The top of a lift cylinder has a gland with a rod seal that is open upward. A closing piece must keep the seal in and dirt out. Datum: the gland's top face.

- The plunger is 50 in diameter and slides through.
- The seal, 50 × 60, rests against this piece 3 below the datum. At 190 bar it is pushed upward.
- The gland is 108 in diameter, with a recess 70 in diameter and 3 deep around the seal.
- Six M8 screws on an 89 circle go on through the gland into the cylinder. They also hold the gland, which closes a bore of 66 and stops the piston at the top of the stroke.
- A bought wiper, 60 outside, needs a seat 7 deep, open at the top.
- The plunger's head comes down to 148 above the datum.
- Indoor use with some dust; 100 a year.

Everything here is round about the plunger, so the piece is turned from S355 and only its six 9 mm screw holes are drilled.

The seal pushes with 19 MPa × 864 mm² = 16.4 kN, about 2.7 kN for each screw. A flange 10 thick and 108 in diameter passes this to the screws that already hold the gland. With the piston against the gland they bear the pressure on the whole bore, the seal's share included: 19 MPa × 3421 mm² = 65 kN, or 10.8 kN each. An M8 screw of class 8.8 has a proof load of 21 kN, so no others are needed.

A pilot of 69.94 mm centres the cap in the gland's recess. It is 2.8 long against 3 deep, so the flange seats on the gland's face and the pilot doesn't bottom. The bore is 50.4, which leaves the seal a gap of only 0.2 mm to bridge and keeps steel off the plunger.

Above the flange a 72 mm hub rises to 18. It holds the wiper in a seat of 60 × 7, with 13.8 mm of solid cap below it.

The part in build123d (millimetres):

```python
"""Gland cap."""

import math
from build123d import *

PLUNGER_D = 50
COLLAR_D = 108
GLAND_CIRCLE = 89
CAP_H, CAP_FLANGE, CAP_PILOT = 18, 10, 3
CLEAR = {3: 3.4, 4: 4.5, 5: 5.5, 6: 6.6, 8: 9, 10: 11, 12: 13.5, 16: 17.5}
CUT = Mode.SUBTRACT


def shape(points, mode=Mode.ADD):
    turning = sum(a[0] * b[1] - a[1] * b[0] for a, b in zip(points, points[1:] + points[:1]))
    return Polygon(*(points if turning > 0 else points[::-1]), align=None, mode=mode)


def rod(d, z0, z1, at=((0, 0),), mode=Mode.ADD):
    with Locations(*[(x, y, (z0 + z1) / 2) for x, y in at]):
        Cylinder(d / 2, abs(z1 - z0), mode=mode)


def turned(profile, mode=Mode.ADD):
    """Revolves (radius, height) points about z."""
    with BuildSketch(Plane.XZ) as section:
        shape(profile)
    revolve(section.sketch, Axis.Z, mode=mode)


def circle(d, n, start=0):
    return [(d / 2 * math.cos(math.radians(start + 360 * k / n)), d / 2 * math.sin(math.radians(start + 360 * k / n))) for k in range(n)]


GLAND_HOLES = circle(GLAND_CIRCLE, 6)
LAND_R = PLUNGER_D / 2 + 0.2
SEAL_R = 30
GLAND_CAP = [(LAND_R, 0.2 - CAP_PILOT), (34.5, 0.2 - CAP_PILOT), (34.97, 0.7 - CAP_PILOT), (34.97, 0), (COLLAR_D / 2, 0), (COLLAR_D / 2, CAP_FLANGE), (36, CAP_FLANGE), (36, CAP_H - 1), (35, CAP_H),
             (SEAL_R + 0.5, CAP_H), (SEAL_R, CAP_H - 0.5), (SEAL_R, CAP_H - 7), (LAND_R, CAP_H - 7)]

with BuildPart() as cap:
    turned(GLAND_CAP)
    rod(CLEAR[8], 0, CAP_FLANGE, GLAND_HOLES, CUT)

result = cap.part
```
